Cover glasses are stacked in a removable box, from which a suction head takes them one at a time. The box must present them in the same place after every refill.

Datum: the support's top, midway between its two pins.

- Glasses are 24 × 50 × 0.15 mm; the box holds at least 140. Position may vary by 0.25 mm each way.
- The pins are 5 mm thick, 69 mm apart along the glass, and stand upright.
- Between them the support has a gap 58.4 mm long and 28.5 mm deep. It is 36 mm wide and 84 mm long overall.
- The head, up to 22 mm wide and 46 mm long, reaches down to the last glass.
- Fingers must be able to lift out the stack.
- 200 boxes a year.

Position matters most, so the pocket and the pin holes are milled in one set-up from 6061-T6.

The pocket is 24.4 × 50.4 mm, which gives each glass 0.2 mm each way, and the head at least 1.2 mm at each side and 2.2 mm at each end. It is 27.5 mm deep: a stack of 160 glasses takes 24 mm and stays below the rim.

The box hangs in the gap by two ears, 3 mm thick. One has a 5.1 mm hole; the other has a slot 7 mm long, so an error in pin spacing does not jam it. The body, 57.4 mm long, clears the gap by 0.5 mm at each end and hangs 28 mm deep.

A round cutter leaves corners that would hold the glass off the walls. Reliefs of 7 mm diameter clear them and leave 2.2 mm of wall. Slots of 20 mm through both long walls admit fingers, and a 0.6 mm bevel guides the glasses in.

The model, in build123d:

```python
"""Glass box.

Coordinates are the machine's. The part's origin is the lowest corner of its body, without the ears;
from there the datum, the support's top midway between the pins, lies at (15.7, 28.7, 28).
"""

from functools import cache
from typing import NamedTuple
from build123d import *

RIGHT = (1, 0, 0)
REAR = (0, 1, 0)
FRONT = (0, -1, 0)
UP = (0, 0, 1)
CUT = Mode.SUBTRACT


class Run(NamedTuple):
    """From one coordinate to another."""

    lo: float
    hi: float
    mid = property(lambda self: (self.lo + self.hi) / 2)
    size = property(lambda self: self.hi - self.lo)

    def inset(self, by):
        return Run(self.lo + by, self.hi - by)


def about(mid, size):
    return Run(mid - size / 2, mid + size / 2)


def beyond(start, size):
    return Run(*sorted((start, start + size)))


class Span:
    """The room that a piece takes in the machine. Its lowest corner is the piece's origin; it gives the piece's sketch planes."""

    def __init__(self, x, y, z):
        self.x, self.y, self.z = Run(*x), Run(*y), Run(*z)
        self.corner = Vector(self.x.lo, self.y.lo, self.z.lo)
        self.place = Location(self.corner)

    def plane(self, origin, x_dir, z_dir):
        return Plane(Vector(origin) - self.corner, x_dir, z_dir)

    def own(self, *points):
        return [Vector(point) - self.corner for point in points]

    def plan(self, z=None):
        return self.plane((0, 0, self.z.lo if z is None else z), RIGHT, UP)

    def front(self, y=None):
        return self.plane((0, self.y.hi if y is None else y, 0), RIGHT, FRONT)

    def side(self, x=None):
        return self.plane((self.x.lo if x is None else x, 0, 0), REAR, RIGHT)


WIDTH, DEPTH = 390, 565
SKIN = 1.5
FOOT_H = 25
WAIST = 330
BASE = Span(Run(0, WIDTH).inset(3.5), Run(0, DEPTH).inset(3.5), beyond(FOOT_H, 10))
DECK = Span((62, BASE.x.hi), (BASE.y.lo, 330), beyond(WAIST - SKIN, -6))
TABLE = DECK.z.hi
GLASS_WIDE = 24
GLASS_LONG = 50
GLASS_Y = 174
GLASS_PLAY = 0.4
STATION = Span(about(345, 36), about(GLASS_Y, 84), (TABLE, 363))
GLASS_POCKET = Span(about(STATION.x.mid, GLASS_WIDE + GLASS_PLAY), about(GLASS_Y, GLASS_LONG + GLASS_PLAY), beyond(STATION.z.hi + 3, -27.5))
BOX_WALL, BOX_CORNER, BOX_LEAD_IN, FINGER_SLOT = 3.5, (7, 2.2), 0.6, 20  # a corner's relief: its diameter, and how far inside the walls its middle lies
STACK_Z = GLASS_POCKET.z.lo
GLASS_BOX = Span(GLASS_POCKET.x.inset(-BOX_WALL), GLASS_POCKET.y.inset(-BOX_WALL), (STACK_Z - BOX_WALL, GLASS_POCKET.z.hi))
BOX_HOLE, BOX_SLOT = 5.1, 7  # the box hangs on two pins, by a hole and a slot
PINS = [(STATION.x.mid, y, STATION.z.hi) for y in about(GLASS_Y, 69)]


def rectangle(u, v, r=0, mode=Mode.ADD):
    u, v = Run(*u), Run(*v)
    with Locations((u.mid, v.mid)):
        if r:
            RectangleRounded(u.size, v.size, r, mode=mode)
        else:
            Rectangle(u.size, v.size, mode=mode)


def circles(points, d, mode=CUT):
    with Locations(*points):
        Circle(d / 2, mode=mode)


def block(span, x=None, y=None, z=None, mode=Mode.ADD):
    x, y, z = Run(*x or span.x), Run(*y or span.y), Run(*z or span.z)
    with Locations(Vector(x.mid, y.mid, z.mid) - span.corner):
        Box(x.size, y.size, z.size, mode=mode)


def xy(points):
    return [point[:2] for point in points]


@cache
def make_glass_box():
    s, pocket, (relief, inside) = GLASS_BOX, GLASS_POCKET, BOX_CORNER
    with BuildPart() as box:
        block(s)
        with BuildSketch(s.plan(STATION.z.hi)):  # the ears
            rectangle(s.x, STATION.y, 3)
            circles(xy(PINS[:1]), BOX_HOLE)
            with Locations(*xy(PINS[1:])):
                SlotOverall(BOX_SLOT, BOX_HOLE, rotation=90, mode=CUT)
        extrude(amount=s.z.hi - STATION.z.hi)
        with BuildSketch(s.plan(STACK_Z)):
            rectangle(pocket.x, pocket.y)
            rectangle(s.x, about(GLASS_Y, FINGER_SLOT))
            circles([(x, y) for x in pocket.x.inset(inside) for y in pocket.y.inset(inside)], relief, Mode.ADD)
        extrude(amount=pocket.z.size, mode=CUT)
        with BuildSketch(s.plan(s.z.hi - BOX_LEAD_IN)):
            rectangle(pocket.x, pocket.y, inside)
        extrude(amount=BOX_LEAD_IN, taper=-45, mode=CUT)
    return box.part


result = make_glass_box()
```
